Ten times a year a cross-member is needed to carry the two shoulder hooks of an exoskeleton behind the wearer's back. The datum is the middle of its rear face, which bears on the spine and is held by four M6 screws from behind, 28 mm apart across and 30 mm up. Each hook is 15 mm wide and clamps round a section 50 mm high and 25 mm deep; its middle can be set anywhere from 100 to 145 mm either side and must not slide further. With 20 kg held out at arm's length, each hook twists the member with 112 N m and bends it down with about 42 N m at its middle. The wearer's back rests on a pad on the front face.

Twist decides the section, so it has to be closed. A 50 × 25 mm tube with 2.5 mm walls sees 112,000 / (2 × 47.5 × 22.5 × 2.5) = 21 MPa of shear; bending adds about 12 MPa at the screw holes. Standard 6061-T6 box tube gives this with only a saw cut and drilling in a jig, and the hooks slide on its plain faces.

Screws through a hollow tube would crush it. The rear wall therefore has 6.6 mm holes, and the front wall 12 mm holes opposite, through which threaded sleeves are bonded in. They clamp only the near wall, and the front stays flush for the pad.

Small holes at 89.7 and 155.3 mm each side take screws whose heads end the hooks' travel. The tube is 326 mm long, which leaves 7.7 mm beyond the outer screws for end plugs.

CAD program (build123d, mm):

```python
"""Shoulder beam."""

from build123d import *

BAND_T = 25
BAND_H = 50
BAND_WALL = 2.5
BAND_SCREWS = (28, 30)
TUBE_R = 3.5
SLEEVE_D = 12
BEAM_HALF = 163
HOOK_X = 100
HOOK_T = 15
SHOULDER_WIDTH = (0, 45)
PILOT_HOLE = 2.3
CLEAR = {2.5: 2.9, 3: 3.4, 4: 4.5, 5: 5.5, 6: 6.6, 10: 10.5}
HANG = (Align.CENTER, Align.CENTER, Align.MAX)
CUT = Mode.SUBTRACT


def up(z, x=0, y=0):
    return Plane((x, y, z), (1, 0, 0), (0, 0, 1))


def four(size, x=0, y=0):
    return [(x + a * size[0] / 2, y + b * size[1] / 2) for a in (-1, 1) for b in (-1, 1)]


def pair(pitch, x=0):
    return [(x - pitch / 2, 0), (x + pitch / 2, 0)]


def holes(face, spots, d, depth, sink=0):
    """Holes into the face, countersunk to the diameter sink."""
    with Locations(face), Locations(*spots):
        Cylinder(d / 2, depth, align=HANG, mode=CUT)
        if sink:
            Cone(d / 2, sink / 2, (sink - d) / 2, align=HANG, mode=CUT)


def box_section(wide, high, wall):
    with BuildSketch(mode=Mode.PRIVATE) as section:
        RectangleRounded(wide, high, TUBE_R)
        RectangleRounded(wide - 2 * wall, high - 2 * wall, TUBE_R - wall, mode=CUT)
    return section.sketch


def sleeve_holes(face):
    """Four screws pass the near wall, into sleeves that are set in through the far one."""
    holes(face, four(BAND_SCREWS), CLEAR[6], BAND_WALL)
    holes(face.offset(BAND_WALL - BAND_T), four(BAND_SCREWS), SLEEVE_D, BAND_WALL)


WIDTH_STOPS = [HOOK_X + end + way * (HOOK_T / 2 + 2.8) for end, way in zip(SHOULDER_WIDTH, (-1, 1))]  # a screw's head ends a hook's travel each way

with BuildPart() as beam:
    with BuildSketch(Plane((0, 0, -BAND_T / 2), (0, 1, 0), (1, 0, 0))):
        add(box_section(BAND_H, BAND_T, BAND_WALL))
    extrude(amount=BEAM_HALF, both=True)
    sleeve_holes(up(0))
    holes(up(0), [spot for x in WIDTH_STOPS for spot in pair(2 * x)], PILOT_HOLE + 0.1, BAND_WALL)

result = beam.part
```
